A wearer's hand is turned by an open aluminium arc round the wrist. Design the toothed strip that the drive pinion pushes on.

All sizes are from the arc's axis. The arc spans −34° to 176° and is 46.8 mm in outer radius. A groove 5.1 mm wide, with its floor at 43 mm radius, runs round its outside and is open outward. The strip goes in from outside in one piece.

The pinion has 22 teeth of module 0.8, 20° pressure angle, and a 4.4 mm face. Its axis lies 54.8 mm from the arc's. It meets the arc anywhere from 10° to 150°, with 1° more at each end before the stops. Peak torque on the hand is 3 N m. The teeth are exposed to dust and sleeves. Output is 150 a year.

The centre distance fixes the gear: 2 × 54.8 / 0.8 = 137 teeth in all, less 22, so this is part of a 115-tooth wheel. Its tips reach 46.8 mm, level with the arc's outside.

Teeth cut straight into the aluminium arc would save a part, but they would wear against a steel pinion in dust. I use C45 steel, blackened, milled as a sector and then hobbed on a fixture. It is bonded into the groove.

It covers 180°, from −19° to 161°. That is the most that still slides into the groove from outside, since a longer piece would have to spring open. It leaves at least 10° of teeth beyond each stop.

The strip is 5 mm wide, with about 2 mm of steel under the teeth. At peak the pinion pushes with 3 / 0.046 = 65 N. With a form factor of 0.45 that is 65 / (4.4 × 0.8 × 0.45) = 41 MPa at the tooth root.

CAD program (CadQuery, mm):

```python
"""Wrist rack."""

import math
import cadquery as cq

BOND = 0.05
ARC_R = (38, 46.8)
ARC_SPAN = (-34, 176)
RACK_R = 43
RACK_W = 5
RACK_SHORT = 15
MODULE = 0.8
RACK_TEETH = 115
BACKLASH = 0.06


def polar(r, angle):
    return r * math.cos(math.radians(angle)), r * math.sin(math.radians(angle))


def sector(plane, r0, r1, a0, a1):
    """Part of a ring, counterclockwise from a0 to a1."""
    middle = (a0 + a1) / 2
    return (
        plane.moveTo(*polar(r0, a0))
        .lineTo(*polar(r1, a0))
        .threePointArc(polar(r1, middle), polar(r1, a1))
        .lineTo(*polar(r0, a1))
        .threePointArc(polar(r0, middle), polar(r0, a0))
        .close()
    )


def gear_outline(plane, teeth):
    """Involute teeth, 20 degrees; the first stands on x."""
    pitch = MODULE * teeth / 2
    base, tip, root = pitch * math.cos(math.radians(20)), pitch + MODULE, pitch - 1.25 * MODULE
    flank = (root + tip) / 2

    def involute(r):
        a = math.acos(base / r)
        return math.tan(a) - a

    def at(r, side, k):
        half = math.degrees((math.pi * MODULE - 2 * BACKLASH) / (4 * pitch) + involute(pitch) - involute(r))
        return polar(r, 360 * k / teeth + side * half)

    outline = plane.moveTo(*at(root, -1, 0))
    for k in range(teeth):
        outline = (
            outline.threePointArc(at(flank, -1, k), at(tip, -1, k))
            .threePointArc(at(tip, 0, k), at(tip, 1, k))
            .threePointArc(at(flank, 1, k), at(root, 1, k))
            .threePointArc(polar(root, 360 * (k + 0.5) / teeth), at(root, -1, k + 1))
        )
    return outline.close()


RACK_SPAN = (ARC_SPAN[0] + RACK_SHORT, ARC_SPAN[1] - RACK_SHORT)


def make_wrist_rack():
    plane = cq.Workplane("XY", origin=(0, 0, -RACK_W / 2))
    gear = gear_outline(plane, RACK_TEETH).extrude(RACK_W)
    return gear.intersect(sector(plane, RACK_R + BOND / 2, ARC_R[1] + 1, *RACK_SPAN).extrude(RACK_W))


result = make_wrist_rack()
```
